Two covers, one on each side of a robot's forearm, must be sealed against dust, splashes and oil mist, and come off now and then for service. Positions are counted from the wrist axis: rearward, then from the middle line.

- Forearm and cover meet on matching rims, 0.5 mm apart when screwed down.
- The rims' outer edge: 48.6 mm radius round the wrist axis, joined by hollow curves of about 101 mm radius to straight sides at 45.6 mm, and a straight rear end at 232 mm.
- The forearm's rim is 4.4 mm wide along the sides and 13 mm at the rear. The cover's is 4.8 mm wide all round.
- M3 screws pass at (-24.6, ±36.5), (110, ±41) and (225, ±41), through bosses that reach inward from the rim.
- 600 a year, the same for left and right.

Covers that come off for service call for a loose gasket, not sealant. I cut it by knife from 1 mm closed-cell NBR sponge, which stands oil. Solid NBR sheet of 0.6 mm would have to be squeezed by a sixth in the 0.5 mm gap, and six small screws can't do that evenly. Solid rubber in so thin a band can hardly spread, and takes roughly 8 MPa: 35 N on each millimetre of band, 25 kN in all, or 4 kN a screw, about the most that the strongest M3 can give. The cover would bow over the 115 to 135 mm between screws, and leave the band there barely pressed.

The sponge needs only about 1 N per millimetre when squeezed by half: 0.7 kN in all, or 120 N a screw. It is too soft to stop the screws, so a steel shim ring 3 x 6 x 0.5 mm at each of them sets the gap, in a 6.2 mm hole in the gasket. Six rings go with each gasket. They are loose, so the screws are put through the cover first, and carry rings and gasket onto the forearm.

The band is 4.4 mm wide, like the forearm's rim at the sides, and overhangs it inside by a harmless 0.1 mm. It keeps that width at the rear, where the forearm's metal is wider, because the cover's rim, which presses it, is only 4.8 mm wide there too.

Six pads grow inward from the band to surround the 6.2 mm holes, with 1.4 mm of sponge at the narrowest. They lie on the bosses and, round the rings on the screws, keep the gasket in place while the cover goes on. The outline stays 0.1 mm inside the rims. That would not hide solid rubber, which keeps its volume: squeezed by a sixth, it spreads by about 0.4 mm a side and stands out by 0.3 mm. Sponge spreads far less. It is symmetrical about the middle line, so the same piece fits both sides.

The part in build123d (millimetres):

```python
"""Forearm gasket."""

import math
from typing import NamedTuple
from build123d import *

CENTRE = (0, 0)
DRAFT = 1.2  # on square sides of the castings, so that the patterns draw
RING_HOLE = 6.2  # takes the steel shim ring, 3 x 6 x 0.5, that sets the gap at each M3 screw


def step(point, angle, distance):
    return point[0] + distance * math.cos(math.radians(angle)), point[1] + distance * math.sin(math.radians(angle))


def heading(a, b):
    return math.degrees(math.atan2(b[1] - a[1], b[0] - a[0]))


def tangent(a, ra, b, rb, hand):
    """Ends of the outer tangent of two circles, to the left (1) or right (-1) of the way from a to b."""
    angle = heading(a, b) + hand * math.degrees(math.acos((ra - rb) / math.dist(a, b)))
    return step(a, angle, ra), step(b, angle, rb)


GASKET_SHEET = 1  # closed-cell NBR sponge, squeezed by half
LIMB_R = 46.5  # half the forearm's height, midway between its two covers
FOREARM_X, FOREARM_REAR = 43.5, 232
FORK_SWELL, FORK_BLEND = 3, 100  # the prongs' ends stand out of the forearm's height
FOREARM_SCREWS = [step(CENTRE, a, 44) for a in (124, 236)] + [(y, z) for y in (110, 225) for z in (-41, 41)]


def oval(a, ra, b, rb):
    """Two circles joined by their outer tangents."""
    left, right, way = tangent(a, ra, b, rb, 1), tangent(a, ra, b, rb, -1), heading(a, b)
    with BuildSketch() as outline:
        with BuildLine():
            Line(*left)
            ThreePointArc(left[1], step(b, way, rb), right[1])
            Line(*right)
            ThreePointArc(right[0], step(a, way, -ra), left[0])
        make_face()
    return outline.sketch


def disc(centre, radius):
    with BuildSketch() as outline:
        with Locations(centre):
            Circle(radius)
    return outline.sketch


def machine(features):
    """Cuts the features, in their order, from the part that is being built."""
    for feature in features:
        add(feature.tools(), mode=Mode.SUBTRACT)


def pockets(screws, reach=14):
    """A run outward from each screw, for a list of (screw, way out); the pads are drawn along them."""
    return [(point, step(point, way, reach)) for point, way in screws]


FOREARM_BOSSES = [(p, heading(CENTRE, p) if p[0] < 0 else math.copysign(90, p[1])) for p in FOREARM_SCREWS]
FOREARM_SIDE_R = LIMB_R - FOREARM_X * math.tan(math.radians(DRAFT))


def forearm_outline(r, rear):
    end_r, centre_z = r + FORK_SWELL, LIMB_R + FORK_BLEND
    angle = math.degrees(math.asin(centre_z / (centre_z + FORK_SWELL)))
    blend_y = centre_z / math.tan(math.radians(angle))
    with BuildSketch() as outline:
        with BuildLine():
            Polyline((blend_y, -r), (rear, -r), (rear, r), (blend_y, r))
            RadiusArc((blend_y, r), step(CENTRE, angle, end_r), centre_z - r)
            ThreePointArc(step(CENTRE, angle, end_r), (-end_r, 0), step(CENTRE, -angle, end_r))
            RadiusArc(step(CENTRE, -angle, end_r), (blend_y, -r), centre_z - r)
        make_face()
    return outline.sketch


class Flat(NamedTuple):
    """A piece cut from sheet: its outline, the openings in it and its thickness."""
    outline: Sketch
    openings: list
    thickness: float


def screw_holes(points):
    return [disc(point, RING_HOLE / 2) for point in points]


def forearm_gasket_window():
    with BuildSketch() as window:
        add(forearm_outline(FOREARM_SIDE_R - 4.5, FOREARM_REAR - 4.5))
        for a, b in pockets(FOREARM_BOSSES, 8):
            add(oval(a, 4.5, b, 5.5), mode=Mode.SUBTRACT)
    return window.sketch


FOREARM_GASKET = Flat(forearm_outline(FOREARM_SIDE_R - 0.1, FOREARM_REAR - 0.1), [forearm_gasket_window(), *screw_holes(FOREARM_SCREWS)], GASKET_SHEET)
flat = FOREARM_GASKET
features = ()

with BuildPart() as piece:
    with BuildSketch():
        add(flat.outline)
        add(flat.openings, mode=Mode.SUBTRACT)
    extrude(amount=flat.thickness)
    machine(features)

result = piece.part
```
